Between the front posts of a battery module, 588 mm apart, we need a rail that ties them together at the top and holds the front of the lid without visible screws. Take the module's front and top faces as datum; the rail lies flush with both.

The lid's top sheet starts 10.8 mm behind the front. Its front flange, 1.5 mm thick, reaches 9.5 mm down and must rest on the rail. From its ends two noses, 7.1 mm high, slide forward to 4.8 mm behind the front, with their undersides also 9.5 mm down. The lid weighs about 4 kg, so some 20 N rests here.

Below, the front flap's upper edge lies 13.5 mm under the top and needs a gap to swing. Behind, a cell stack is lowered past the rail, 25.5 mm from the front.

The cabinet stands in a dry room. Two modules each make 20,000 rails a year.

A channel open to the rear serves as tie, lid catch and ledge in one section. As that section never changes along its 588 mm, the rail is roll-formed from 1.5 mm DC01 steel and cut to length. Its plain ends are TIG-welded to the posts and ground flush, and it is powder-coated with the housing.

The front face is 11 mm high, which leaves 2.5 mm above the flap. Between the two legs remain 11 - 3 = 8 mm, so the 7.1 mm noses slide in with 0.9 mm of play and cannot lift out.

The upper leg is 10 mm deep and ends 0.8 mm before the lid's sheet, so the top looks closed. The lower leg is longer, 20 mm. The lid's flange lands on it between 10.8 and 12.3 mm from the front, with 7.7 mm of ledge to spare behind. It still passes the descending stack with 5.5 mm of clearance.

The model, in CadQuery:

```python
"""Top rail. Channel between the front posts; its lower leg is the lid's ledge."""

import cadquery as cq

WIDTH = 650
SHEET = 1.5
POST_W = 31
RAIL_H = 11
RAIL_TOP = 10
RAIL_LEDGE = 20
OPENING = WIDTH - 2 * POST_W

# Bends: inner radius of one sheet thickness, outer radius of two
rail = (
    cq.Workplane("YZ")
    .moveTo(RAIL_TOP, 0)
    .lineTo(2 * SHEET, 0)
    .tangentArcPoint((0, -2 * SHEET), relative=False)
    .lineTo(0, -RAIL_H + 2 * SHEET)
    .tangentArcPoint((2 * SHEET, -RAIL_H), relative=False)
    .lineTo(RAIL_LEDGE, -RAIL_H)
    .lineTo(RAIL_LEDGE, -RAIL_H + SHEET)
    .lineTo(2 * SHEET, -RAIL_H + SHEET)
    .tangentArcPoint((SHEET, -RAIL_H + 2 * SHEET), relative=False)
    .lineTo(SHEET, -2 * SHEET)
    .tangentArcPoint((2 * SHEET, -SHEET), relative=False)
    .lineTo(RAIL_TOP, -SHEET)
    .close()
    .extrude(OPENING / 2, both=True)
)

result = rail
```
